Please design the guide for a sprung stop pin in the side of an aluminium robot arm. There is one on each side, 1,200 a year, and a single urethane spring lies between the two pins.

Measure from the flat seat in the arm, outward positive. The seat is the floor of a Ø20 recess in the arm's drafted side, 3.0 mm deep at its axis and 2.8 mm at its shallowest edge, and nothing may stand out of the recess but the pin. Inward of the seat the arm is threaded M16 × 1.5 for 13.5 mm; beyond that is a Ø14.5 bore.

The acetal pin is Ø9.9 and reaches out to +16.5 mm. Its Ø14 head, chamfered 0.3 mm, must be held with its outer face at −10.5 mm, which compresses the spring to 355 N. A crash pushes one pin in by up to 12 mm and presses the opposite pin's head outward with 1.4 kN. Fitting is from outside, with the pin already in place.

The thread already in the arm suggests a screwed bush, and screwing it home is also the easiest way to squeeze the spring. I turn it from free-cutting steel, with thread, seat and bore in one chucking, and zinc-plate it.

The shank is 10.5 mm long, so its end holds the pin's head exactly where the preload is right. A Ø19 head, 2.5 mm thick, stops on the seat and stays 0.5 mm inside the recess at the axis, and 0.3 mm where the recess is shallowest. A relief of Ø13.7 × 2.5 mm under the head lets it seat fully.

The bore is Ø10, giving the pin 0.1 mm of play over a guide of about 12 mm. The 1.4 kN lands on a ring from Ø10.6 to Ø13.4, or 27 MPa, which acetal bears.

The pin sticks out through the middle, so a hexagon socket is impossible. A slot 3 mm wide and 1.5 mm deep across the head takes a forked key.

CAD program (build123d, mm):

```python
"""Stop bush. Guides a stop pin; screwing it home preloads the spring."""

import math
from build123d import *

HANGING = (Align.CENTER, Align.CENTER, Align.MAX)
PIN_D = 10
BUSH_THREAD = 16
BUSH_SHANK = 10.5
BUSH_RELIEF_D = 13.7
BUSH_RELIEF_W = 2.5
BUSH_HEAD_D = 19
BUSH_HEAD_T = 2.5
BUSH_SLOT_W = 3
BUSH_SLOT_H = 1.5
BUSH_PROFILE = [(PIN_D / 2, BUSH_HEAD_T, 0.3), (BUSH_HEAD_D / 2, BUSH_HEAD_T, 0.3), (BUSH_HEAD_D / 2, 0), (BUSH_THREAD / 2, 0),
                (BUSH_THREAD / 2, -BUSH_SHANK, 1), (PIN_D / 2, -BUSH_SHANK, 0.3)]


def chamfered(corners):
    """The points of a closed profile; a third number chamfers that corner."""
    points = []
    for before, corner, after in zip(corners[-1:] + corners[:-1], corners, corners[1:] + corners[:1]):
        if len(corner) == 2:
            points.append(tuple(corner))
            continue
        for other in (before, after):
            share = corner[2] / math.dist(other[:2], corner[:2])
            points.append((corner[0] + (other[0] - corner[0]) * share, corner[1] + (other[1] - corner[1]) * share))
    return points


def profile(corners, plane=Plane.XZ):
    with BuildSketch(plane) as sketch:
        with BuildLine():
            Polyline(*chamfered(list(corners)), close=True)
        make_face()
    return sketch.sketch


def turn(corners, mode=Mode.ADD):
    """Revolves a profile of (radius, z) about the z axis."""
    revolve(profile(corners), Axis.Z, mode=mode)


with BuildPart() as bush:
    turn(BUSH_PROFILE)
    turn([(BUSH_RELIEF_D / 2, 0), (BUSH_THREAD, 0), (BUSH_THREAD, -BUSH_RELIEF_W), (BUSH_RELIEF_D / 2, -BUSH_RELIEF_W)], Mode.SUBTRACT)
    with Locations((0, 0, BUSH_HEAD_T)):
        Box(BUSH_HEAD_D, BUSH_SLOT_W, BUSH_SLOT_H, align=HANGING, mode=Mode.SUBTRACT)

result = bush.part
```
